This beam closes one end of a spraying drone's frame, between two rails whose inner faces stand 364 mm apart and which are 65 mm high. Measured from the middle of its outer face, M6 bolts 22 mm above and below hold an arm's fork at 44 mm to each side, and the frame's corner castings at 130 and 164 mm. The arm's leads need a 28 mm way, 10.2 mm below the middle, and a deck is screwed on top with two M4 screws, 22 mm to each side and 16 mm in from the outer face. At full thrust the arm twists the beam's middle with 177 N m, and the corners hold it. Chemical mist reaches it; 2,000 are needed a year.

Twist decides the section. Each half carries 88 N m. A closed box, 25 × 65 mm with 3 mm walls, sees 88,000 / (2 × 22 × 62 × 3) = 11 MPa of shear, away from the holes. A channel of the same wall would see about 270 MPa and yield.

The piece is 6061-T6 extrusion, sawn to 364 mm, drilled in a jig and anodised against the mist. Its height matches the rails, so seals can run level over the joint.

Each M6 position has a 6.6 mm hole in the outer wall and a 9 mm hole in the inner one. A sleeve enters through the larger hole and stops on the far wall, so tightening the bolt does not crush the box. The lead way passes both walls at 28 mm. Two countersunk holes on top take M4 rivet nuts, which give the deck's screws more thread than the 3 mm wall could.

The part in CadQuery (millimetres):

```python
"""Cross beam. Origin in the middle of the box, 12.5 mm behind the outer face; x points out of the frame, y along the beam, and z up."""

import math
import cadquery as cq

FRAME_Z, FRAME_H, FRAME_END, FRAME_SIDE = 660, 65, 398, 207
BOX_W = 25
BOX_R = 1
BEAM_WALL = 3
FRAME_IN = FRAME_SIDE - BOX_W
BOLT_ROW = 22  # level bolts lie this far over and under the frame's middle
CORNER_BOLT_YS = (130, 164)
END_BOLT_Y = 44
CRUSH_D = 9
RIVET_NUTS = {4: (6, 6.9, 4.5), 5: (7, 7.9, 5.5)}  # hole, head, thread's length
WAY_D = 28
DECK_SCREW_XS = (250, 382)
DECK_SCREW_YS = (95, 22)
END_PIVOT = (476, 662)
END_RISE = 7.7
CLEAR = {3: 3.4, 4: 4.5, 5: 5.5, 6: 6.6, 8: 8.4}
BOTH = (1, -1)

BEAM_X = FRAME_END - BOX_W / 2
WALL_DRILL = 7  # a drill goes this deep to pass one wall

END_WAY_Z = END_PIVOT[1] - (END_PIVOT[0] - BEAM_X) * math.tan(math.radians(END_RISE))
BOLT_POINTS = [(s * y, b * BOLT_ROW) for y in (*CORNER_BOLT_YS, END_BOLT_Y) for s in BOTH for b in BOTH]
NUT_HOLE, NUT_HEAD, _ = RIVET_NUTS[4]

inner_face = cq.Workplane("YZ", origin=(-BOX_W / 2, 0, 0))
top_face = cq.Workplane("XY", origin=(DECK_SCREW_XS[1] - BEAM_X, 0, FRAME_H / 2))

beam = (
    cq.Workplane("XY")
    .box(BOX_W, 2 * FRAME_IN, FRAME_H)
    .edges("|Y")
    .fillet(BOX_R)
    .cut(cq.Workplane("XY").box(BOX_W - 2 * BEAM_WALL, 2 * FRAME_IN, FRAME_H - 2 * BEAM_WALL))
)

# A fork bolt's two holes, drilled from inside the frame: the near wall passes the sleeve, and the far wall stops it.
beam = (
    beam.copyWorkplane(inner_face)
    .pushPoints(BOLT_POINTS)
    .circle(CLEAR[6] / 2)
    .cutBlind(BOX_W + 3)
    .copyWorkplane(inner_face)
    .pushPoints(BOLT_POINTS)
    .circle(CRUSH_D / 2)
    .cutBlind(WALL_DRILL)
)

beam = (
    beam.copyWorkplane(inner_face)
    .center(0, END_WAY_Z - FRAME_Z)
    .circle(WAY_D / 2)
    .cutBlind(BOX_W + 10)
)

beam = (
    beam.copyWorkplane(top_face)
    .pushPoints([(0, s * DECK_SCREW_YS[1]) for s in BOTH])
    .cskHole(NUT_HOLE, NUT_HEAD, 90, depth=WALL_DRILL)
)

result = beam
```
